- 400 a year.
- Holds a belt motor on a moving carriage.
- Datum: the carriage's rear face, top face and centreline, seen from the front.
- Fixing: two M3 threads in the rear face, 20 mm left and 12 mm right of centre, 26 mm below the top. That face is free down to 37 mm below the top.
- Motor: 42 mm square, 230 g, four M3 holes 31 mm apart, 22 mm pilot. It stands shaft down, its face 24 mm above the carriage top, its axis 24 mm ahead of the rear face and 6 mm left of centre.
- Pulley and shaft hang to 20 mm below the motor's face. The belt runs forward 14.5 mm below that face and pulls with up to 80 N.
- The belt must be tensioned by moving the motor 3 mm front to back.
- The belt draws a head along the arm. At the rear end of its travel it runs in under the motor, up to 18 mm above the carriage top; its own motor rises higher, from 18 mm right of centre outward. Neither may be touched.

The motor has to stand over the carriage with its pulley in the gap between, so an angle does the job: one leg down the rear face, one flange forward under the motor. It is folded from 2 mm galvanised steel, 44 mm wide, and needs no painting.

The belt pulls 13.5 mm below the flange's mid-plane, a moment of 80 × 13.5 = 1,080 N mm. At the rear motor slots 37 mm of width is left, giving about 44 MPa. The forward pull presses the leg against the carriage's top edge and leaves about 80 × 9.5 / 26 = 29 N for the two fixing screws.

The four screw holes and the pilot hole are slots, 3 mm longer front to back than wide, so the motor slides to tension the belt and is then clamped. The leg ends 34 mm below the carriage top, within the free area. The flange ends 17 mm right of centre, 1 mm short of the head's motor, so it must not be made wider on that side; its underside is 4 mm above the rest of the head, and the motor's screw heads about 2 mm. One bend and a laser-cut outline keep it cheap without tooling.

The model, in FreeCAD:

```python
"""Y motor bracket, drawn in place: the carriage's rear face is at y = 376, its top at z = 322 and its centreline at x = 0. The front is toward -y, and right, seen from there, is +x."""

import math
import FreeCAD as App
import Part
from FreeCAD import Vector

RIGHT = Vector(1, 0, 0)
BACK = Vector(0, 1, 0)
UP = Vector(0, 0, 1)
PLATE = 2  # the sheet gauge; the inside bend radius is one thickness
M3_CLEAR = 3.4
BELT_TAKE_UP = 3  # a belt's motor slides so far in its slots


def fold(y0, y1, z0, z1, start, end, t):
    """Sheet folded from an upright at y1 into a flange at z1, and extruded along x."""
    y, z = y1 - 2 * t, z1 - 2 * t  # the bend's centre
    c = math.sqrt(0.5)

    def at(v, w):
        return Vector(start, v, w)

    edges = [
        Part.LineSegment(at(y1, z0), at(y1, z)),
        Part.Arc(at(y1, z), at(y + 2 * t * c, z + 2 * t * c), at(y, z1)),
        Part.LineSegment(at(y, z1), at(y0, z1)),
        Part.LineSegment(at(y0, z1), at(y0, z1 - t)),
        Part.LineSegment(at(y0, z1 - t), at(y, z1 - t)),
        Part.Arc(at(y, z1 - t), at(y + t * c, z + t * c), at(y1 - t, z)),
        Part.LineSegment(at(y1 - t, z), at(y1 - t, z0)),
        Part.LineSegment(at(y1 - t, z0), at(y1, z0)),
    ]
    profile = Part.Wire([e.toShape() for e in edges])
    return Part.Face(profile).extrude(RIGHT * (end - start))


def slot(x, y, z, length, width, depth=PLATE):
    """A round-ended slot along y, from z up."""
    r = width / 2
    h = length / 2 - r
    edges = [
        Part.LineSegment(Vector(x + r, y - h, z), Vector(x + r, y + h, z)),
        Part.Arc(Vector(x + r, y + h, z), Vector(x, y + h + r, z), Vector(x - r, y + h, z)),
        Part.LineSegment(Vector(x - r, y + h, z), Vector(x - r, y - h, z)),
        Part.Arc(Vector(x - r, y - h, z), Vector(x, y - h - r, z), Vector(x + r, y - h, z)),
    ]
    return Part.Face(Part.Wire([e.toShape() for e in edges])).extrude(UP * depth)


def motor_slots(place, pitch, pilot, t):
    """The pilot and the screws of a motor, in slots that tension its belt."""
    x, y, z = place
    cuts = [
        slot(x + dx, y + dy, z - t, M3_CLEAR + BELT_TAKE_UP, M3_CLEAR, t)
        for dx in (-pitch / 2, pitch / 2)
        for dy in (-pitch / 2, pitch / 2)
    ]
    d = pilot + 0.4
    return cuts + [slot(x, y, z - t, d + BELT_TAKE_UP, d, t)]


PITCH, PILOT = 31, 22  # NEMA 17: hole pitch, pilot
BELT_OUT = 14.5
Y_BELT_SPAN = 308
Y_BELT_X = -6
X_BLOCK_Y = (352, 376)
Y_BELT_Z = 331.5
Y_MOTOR = Vector(Y_BELT_X, 44 + Y_BELT_SPAN, Y_BELT_Z + BELT_OUT)
Y_BRACKET_SCREWS = [Vector(x, X_BLOCK_Y[1] + PLATE, 296) for x in (-20, 12)]

x, y, z = Y_MOTOR
bracket = fold(y - 22, X_BLOCK_Y[1] + PLATE, 288, z, x - 21, x + 23, PLATE)
holes = [Part.makeCylinder(M3_CLEAR / 2, PLATE, p, -BACK) for p in Y_BRACKET_SCREWS]
holes += motor_slots(Y_MOTOR, PITCH, PILOT, PLATE)

result = bracket.cut(holes)
Part.show(result)
```
